The left door of our picking cell lifts about a hinge at the eaves. Its front end needs a cheek that joins the door's long members. Distances are outward from the cell's centreline, heights from the floor, depths back from the cheek's front face.

- Outline, parallel to the cabinet behind: upright at 1,195 from 165 to 872 high, then leaning in by 3.5°, a corner of radius 135, and a top falling outward by 5° from 2,111 at 860.
- From 1,885 high upward a rubber rim takes the outer 11 mm; its foot, up to 1,915, takes 22 mm.
- A 50 mm tube meets the back at 1,000 out, 2,020 high. Four 40 mm angle rails meet it too.
- The shut door rests on a 16 mm buffer at 860 out, 300 high, centred 16 mm deep.

Half the open door's weight brings 250 N·m into the tube. Wet area. 25 a year.

The cheek is one piece of 2 mm 304 sheet, laser cut to the door's outline and folded once. The laser follows the curved corner and the stepped seat of the rubber rim at no extra cost, which suits 25 a year.

The inner edge is folded back by 26 mm along the cheek's full height. The buffer reaches from 8 to 24 mm deep, so this flange covers it, and the door does not land on a cut edge. The fold also stiffens the long free edge.

The tube and rails are welded to the flat back. The sheet round the tube carries 250 N·m on a circle of 50 mm: 250,000 / (2π × 25² × 2) = 32 MPa in shear, so 2 mm is enough. The outer edge is set back by 11 mm along the top and corner, and by 22 mm at the rim's foot, which gives the rubber a shoulder to sit on.

The model, in CadQuery:

```python
"""Left door cheek."""

import math
import cadquery as cq

HALF_WIDTH = 1195
BOTTOM = 165
ROOF_SLOPE = 5
SKIN = 2
DOOR_EDGE = 860
DOOR_TOP = 2111
KNEE, FLANK_SLOPE, CROWN_RADIUS = 872, 3.5, 135
STRIP = 11
STRIP_END = 1885
STRIP_BLOCK = 1915
CHEEK_FLANGE = 26


def slope(degrees):
    return math.tan(math.radians(degrees))


def flank(z, inset=0):
    """The point at height z on the tapered side of the doors, or on a line that far inside it."""
    return HALF_WIDTH - (z - KNEE) * slope(FLANK_SLOPE) - inset / math.cos(math.radians(FLANK_SLOPE)), z


def crown(x, inset=0):
    return x, DOOR_TOP - (x - DOOR_EDGE) * slope(ROOF_SLOPE) - inset / math.cos(math.radians(ROOF_SLOPE))


def corner(inset=0):
    """Where crown and flank meet."""
    z = crown(flank(0, inset)[0], inset)[1] / (1 - slope(ROOF_SLOPE) * slope(FLANK_SLOPE))
    return flank(z, inset)


def door_edge():
    """The outer edge of a cheek, from the bottom up; it is set back under the corner strip."""
    return [(HALF_WIDTH, BOTTOM), (HALF_WIDTH, KNEE), flank(STRIP_END), flank(STRIP_END, 2 * STRIP), flank(STRIP_BLOCK, 2 * STRIP), flank(STRIP_BLOCK, STRIP), corner(STRIP)]


def make_door_cheek():
    bend = 2 * SKIN
    root, top = DOOR_EDGE + bend + 1, crown(DOOR_EDGE + bend + 1, STRIP)
    x, z = corner(STRIP)
    plate = (
        cq.Workplane("XZ")
        .polyline([(root, BOTTOM), *door_edge(), top])
        .close()
        .extrude(-SKIN)
        .edges(cq.selectors.NearestToPointSelector((HALF_WIDTH, SKIN / 2, BOTTOM)))
        .fillet(4)
        .edges(cq.selectors.NearestToPointSelector((x, SKIN / 2, z)))
        .fillet(CROWN_RADIUS - STRIP)
    )
    flange = (
        cq.Workplane("XY", origin=(DOOR_EDGE, 0, BOTTOM))
        .moveTo(0, CHEEK_FLANGE)
        .lineTo(0, bend)
        .tangentArcPoint((bend, 0), relative=False)
        .lineTo(bend + 1, 0)
        .lineTo(bend + 1, SKIN)
        .lineTo(bend, SKIN)
        .tangentArcPoint((SKIN, bend), relative=False)
        .lineTo(SKIN, CHEEK_FLANGE)
        .close()
        .extrude(top[1] - BOTTOM)
    )
    return plate.union(flange)


result = make_door_cheek().mirror("YZ")
```
